On each side of an ROV's hull a lamp's leads must get from the lamp mount into the hull, covered and dry. The hull is PVC-U, 105 mm across; measure outward from its axis and forward from mid-length.

The mount is PVC-U too. Its flat rear face is at 123 mm and has a 10 mm hole, centred 68.5 mm out. Two 1.2 mm leads come from it and enter the hull at 100 mm, through a 9 mm sleeve that stands out to 57. A round thruster pod, 44 mm across, stands nearly upright at mid-length. Its axis passes 85 mm out; there it reaches 22 mm forward, and it curves away toward the hull.

Weed must not catch between pod and mount, so that whole gap wants closing. The vehicle has no buoyancy to spare: the part should weigh no more in water than it must. Depth 150 m. Quantity: 200 a year.

The cover has to seal on both hull and mount, so it is PVC-U and cemented to them. At this number it is milled from a block.

It runs from 23 to 123 mm. That alone doesn't quite close the gap to weed: the pod is round, so the fairing leaves a slot of about 4 mm at the rounded outer edge, and about 13 mm halfway down to the hull. Once the fairing is cemented on, and before painting, this slot is filled with thickened epoxy right down to the hull, as wide as the fairing and flush with its outer face. That takes some 5 cm³; at 1.2 g/cm³, against 1.025 for sea water, it adds less than 1 g in water. The filler also takes up the pod's lean, so one fairing serves both sides. The fairing is 15 mm wide and reaches 77 mm from the hull's axis, enough to cover the mount's hole. The outer edges are rounded by 4 mm and the after corners by 6. Underneath it is hollowed to the hull.

A channel 7 mm wide leads from the mount's hole to the sleeve, and a 9 mm socket there fits over the sleeve's end.

Solid PVC would sink, so five blind holes of 9 mm, 13 apart, hold air behind the channel. They save about 9 g, and the fairing then weighs about as much as the sea water that it displaces. The walls left are 3 mm at the sides, 4 between cells and 4.5 on top; over so small a span they stand 1.5 MPa.

The model, in OpenSCAD:

```openscad
// Lamp fairing. Covers the lamp's lead on its way into the hull; z looks away from the hull's axis.

$fn = 96;

BOND = 0.05;  // line of solvent cement
HULL_D = 105;
LAMP_SLEEVE = [9, 8, 3];
LAMP_SLEEVE_END = 57;
LENGTH = 450;
LOBE_FROM = 123;
// thickened epoxy fills the slot between its after end and the pod
FAIRING_X = 77;
FAIRING_H = 15;
FAIRING_FROM = 23;
FAIRING_EDGE = 4;
FAIRING_CORNER = 6;
CHANNEL_W = 7;
CHANNEL_X = 72.5;
LAMP_WIRE_Y = 100;
FAIRING_CELLS = [34 : 13 : LAMP_WIRE_Y - 10];  // air cells, for lift

// An upright round post with its top edge rounded.
module post() {
    rotate_extrude()
        polygon(concat(
            [[0, 0], [FAIRING_CORNER, 0]],
            [for (i = [0 : 24])
                [FAIRING_CORNER - FAIRING_EDGE + FAIRING_EDGE * cos(i * 90 / 24),
                 FAIRING_X - FAIRING_EDGE + FAIRING_EDGE * sin(i * 90 / 24)]],
            [[0, FAIRING_X]]
        ));
}

// Rounded forward end and top edges, square after end.
module body() {
    difference() {
        hull()
            for (x = [-1, 1], y = [FAIRING_FROM + FAIRING_CORNER, LOBE_FROM + 2 * FAIRING_CORNER])
                translate([x * (FAIRING_H / 2 - FAIRING_CORNER), y, 0])
                    post();
        translate([-FAIRING_H, LOBE_FROM, -1])
            cube([2 * FAIRING_H, 4 * FAIRING_CORNER, FAIRING_X + 2]);
    }
}

// A flat-bottomed hole below the origin.
module bore(d, depth) {
    translate([0, 0, -depth])
        cylinder(d = d, h = depth);
}

difference() {
    body();

    rotate([90, 0, 0])
        cylinder(r = HULL_D / 2 + BOND, h = LENGTH, center = true, $fn = 360);

    // the lead's channel, open at the after end
    hull()
        for (y = [LAMP_WIRE_Y, LOBE_FROM + CHANNEL_W])
            translate([0, y, 0])
                cylinder(d = CHANNEL_W, h = CHANNEL_X);

    // the sleeve's socket, and the cells
    translate([0, LAMP_WIRE_Y, LAMP_SLEEVE_END + 1])
        bore(LAMP_SLEEVE[0], CHANNEL_X);
    for (y = FAIRING_CELLS)
        translate([0, y, CHANNEL_X])
            bore(LAMP_SLEEVE[0], CHANNEL_X);
}
```
